Under a signalling figure's rain jacket, this rear half of a bust gives the shoulders their shape. Sizes are from the neck's top at the parting plane: across, down and rearward. The front half meets it at that plane with screws at ±66 across, 15 down, and ±166 across, 324 down. The steel frame's rear face lies 83 mm behind the plane and takes screws at ±70 across, 172 down, and in the middle, 292 down. The head's neck is a 50 mm square spigot, centred on the plane, with a 64 mm square flange 4 mm thick below. The arms' steelwork, with its gearmotors, needs the space from 103 to 307 down free on each side, from 91 across outward. The jacket is about 404 mm wide inside. Someone may push the back with 250 N. Ten a year.

Ten free-form shells a year don't pay for a mould, so this one is sintered in PA12 with a 3 mm wall, standing on its side, and painted. It stays 18 mm inside the jacket below the shoulders, so that the cloth hangs freely.

Three hollow posts, 20 mm outside and 13 mm inside, reach from the shell to the steel frame. A push over a post goes straight into the frame: 250 N on one post's 181 mm² is 1.4 MPa. Midway between the upper two, 140 mm apart, a hand 80 mm wide bends the wall instead: 250 N × (140/4 − 80/8) mm is 6250 N mm, which on a strip 140 mm wide and 3 mm thick is 30 MPa, of the 48 MPa or so that sintered PA12 bears. The screws pass down the posts from behind and clamp a 4 mm floor.

Four 18 mm bosses at the parting have 3.3 mm pilots for the front half's screws. At the neck, half of a 50.6 mm square opening with a 4 mm shelf traps the head's flange when the halves close. From 108 mm out on each side, a rounded opening 242 mm high lets the arm through, and the bottom is open. The gearmotors reach 17 mm further in and 5 mm lower than the opening, but they hang in the hollow there, just over 10 mm clear of this half's wall at the opening's bottom rim.

The model, in CadQuery:

```python
"""Back. Rear half of the torso: three hollow posts stand on the steel frame's spine and shoulder bar.

x runs across, y rearward and z up. The neck's top at the parting plane lies at x = 0, y = 622, z = 1812.
"""

import math
import cadquery as cq

SIDES = (1, -1)
PILOT_42 = 3.3
CLEAR_48 = 5.5
STRUT = 30
SPINE_Y = 690
SHOULDER_Z = 1640
CLOTH = 2
SHELL = 3
NECK_Y = 622
NECK_Z = 1812
NECK_KEY = 50
TORSO_Z = 1476
YOKE_Z = 1478
HEM_Z = 1180
JACKET = [(HEM_Z, 0, 196, 520, 788, 2.6, 2.5), (1215, 0, 204, 512, 795, 2.6, 2.5), (1270, 0, 204, 510, 795, 2.6, 2.4), (1380, 0, 198, 511, 783, 2.6, 2.4),
          (YOKE_Z, 0, 195, 510, 776, 2.6, 2.4), (1560, 0, 197, 505, 774, 2.6, 2.5), (1640, 0, 204, 504, 774, 2.6, 2.6), (1700, 0, 207, 514, 768, 2.5, 2.6),
          (1745, 0, 200, 532, 756, 2.4, 2.5), (1772, 0, 168, 545, 740, 2.2, 2.3), (1796, 0, 112, 555, 714, 2, 2), (NECK_Z, 0, 72, 558, 694, 2, 2),
          (1826, 0, 64, 556, 690, 2, 2), (1844, 0, 62, 554, 690, 2, 2)]
TORSO_SLACK, ARMHOLE, ARMHOLE_X = 18, (638, 1631, 118, 121), 108
TORSO_MOUNTS, SEAM_BOSSES = [(70, SHOULDER_Z), (-70, SHOULDER_Z), (0, 1520)], [(side * x, z) for side in SIDES for x, z in ((66, 1797), (166, 1488))]
BOSS_FLOOR, NECK_PLAY = 4, 0.6


def through(rows, at):
    """The row at `at`, on curves that pass through the given rows and never overshoot them."""
    k = min(max(sum(r[0] <= at for r in rows) - 1, 0), len(rows) - 2)
    step = rows[k + 1][0] - rows[k][0]
    t = (at - rows[k][0]) / step

    def rate(j, i):
        j = min(max(j, 0), len(rows) - 2)
        return (rows[j + 1][i] - rows[j][i]) / (rows[j + 1][0] - rows[j][0])

    def slope(j, i):
        p, q = rate(j - 1, i), rate(j, i)
        return 2 * p * q / (p + q) if p * q > 0 else 0

    return [(1 + 2 * t) * (1 - t) ** 2 * rows[k][i] + t * (1 - t) ** 2 * step * slope(k, i) + t * t * (3 - 2 * t) * rows[k + 1][i]
            + t * t * (t - 1) * step * slope(k + 1, i) for i in range(1, len(rows[0]))]


def spaced(start, end, step):
    count = max(round((end - start) / step), 2)
    return [start + (end - start) * k / count for k in range(count + 1)]


def fade(value, gone, full):
    t = min(max((value - gone) / (full - gone), 0), 1)
    return t * t * (3 - 2 * t)


def oval(turn, half_across, half_along, fullness):
    """The radius of a full oval, at an angle from its `along` axis."""
    return (abs(math.sin(turn) / half_across) ** fullness + abs(math.cos(turn) / half_along) ** fullness) ** (-1 / fullness)


def skin_point(rows, z, turn, inset=0):
    """The point of an upright body at height z and an angle from its front, `inset` under its surface."""

    def plain(height):
        x, half, y0, y1, front, back = through(rows, height)
        radius = oval(turn, half, (y1 - y0) / 2, front if math.cos(turn) > 0 else back)
        return cq.Vector(x, (y0 + y1) / 2, height) + outward * radius

    outward = cq.Vector(math.sin(turn), -math.cos(turn), 0)
    low, high = max(z - 4, rows[0][0]), min(z + 4, rows[-1][0])
    steep = min(math.hypot(1, (plain(high) - plain(low)).dot(outward) / (high - low)), 3)
    return plain(z) - outward * (inset * steep)


def loop(ring):
    """A closed outline through the points, as four curves that meet smoothly."""
    n, twice = len(ring) // 4, ring + ring
    ways = [(twice[k * n + 1] - twice[k * n - 1]) * 0.5 for k in range(5)]
    return cq.Wire.assembleEdges([
        cq.Edge.makeSpline(twice[k * n : k * n + n + 1], tangents=ways[k : k + 2], parameters=list(range(n + 1)), scale=False)
        for k in range(4)
    ])


def lofted(sections):
    return cq.Workplane(obj=cq.Solid.makeLoft([loop(ring) for ring in sections]))


def levels(rows, z0, z1, step):
    """Heights at even steps along the body's outline."""
    fine = spaced(z0, z1, 0.25)
    sizes, run = [through(rows, z)[1:4] for z in fine], [0]
    for a, b in zip(sizes, sizes[1:]):
        run.append(run[-1] + math.hypot(fine[1] - fine[0], max(abs(q - p) for p, q in zip(a, b))))
    return [z0] + [fine[sum(r <= at for r in run)] for at in spaced(0, run[-1], step)[1:-1]] + [z1]


def rings(rows, heights, inset, points=40):
    """Sections of an upright body."""
    turns = [math.pi * ((2 * k + points // 4 + 1) % (2 * points) / points - 1) for k in range(points)]
    return [[skin_point(rows, z, turn, inset(z)) for turn in turns] for z in heights]


def pegs(places, y, d, length):
    """Round pegs that run rearward from y, at the given (x, z) places."""
    return cq.Workplane("XZ", origin=(0, y, 0)).pushPoints(places).circle(d / 2).extrude(-length)


def torso(z0, z1, inset=0):
    return lofted(rings(JACKET, levels(JACKET, z0, z1, 14), lambda z: CLOTH + inset + TORSO_SLACK * fade(z, 1800, 1690), points=36))


def torso_shell():
    """The bust under the jacket, open below and at the arms"""
    y, z, long, high = ARMHOLE
    shell = torso(TORSO_Z, NECK_Z).cut(torso(TORSO_Z - 2, NECK_Z - 2 * BOSS_FLOOR - 1, SHELL))
    for side in SIDES:
        shell = shell.cut(
            cq.Workplane("YZ", origin=(side * ARMHOLE_X, y, z))
            .rect(2 * long, 2 * high)
            .extrude(side * 150)
            .edges("|X")
            .fillet(60)
        )
    key = cq.Workplane("XY", origin=(0, NECK_Y, NECK_Z)).box(NECK_KEY + NECK_PLAY, NECK_KEY + NECK_PLAY, 4 * BOSS_FLOOR)
    room = cq.Workplane("XY", origin=(0, NECK_Y, NECK_Z - 4 * BOSS_FLOOR)).box(
        NECK_KEY + 16, NECK_KEY + 16, 3 * BOSS_FLOOR, centered=(True, True, False)
    )
    return shell.cut(key).cut(room)


seat = SPINE_Y + STRUT / 2
front = cq.Workplane("XZ", origin=(0, NECK_Y, NECK_Z)).rect(1000, 2000).extrude(400)

result = (
    pegs(TORSO_MOUNTS, seat, 20, 100)
    .union(pegs(SEAM_BOSSES, NECK_Y, 18, 13))
    .intersect(torso(TORSO_Z, NECK_Z, SHELL / 2))
    .union(torso_shell())
    .cut(front)
    .cut(pegs(TORSO_MOUNTS, seat + BOSS_FLOOR, 13, 100))
    .cut(pegs(TORSO_MOUNTS, seat, CLEAR_48, BOSS_FLOOR))
    .cut(pegs(SEAM_BOSSES, NECK_Y, PILOT_42, 13))
)
```
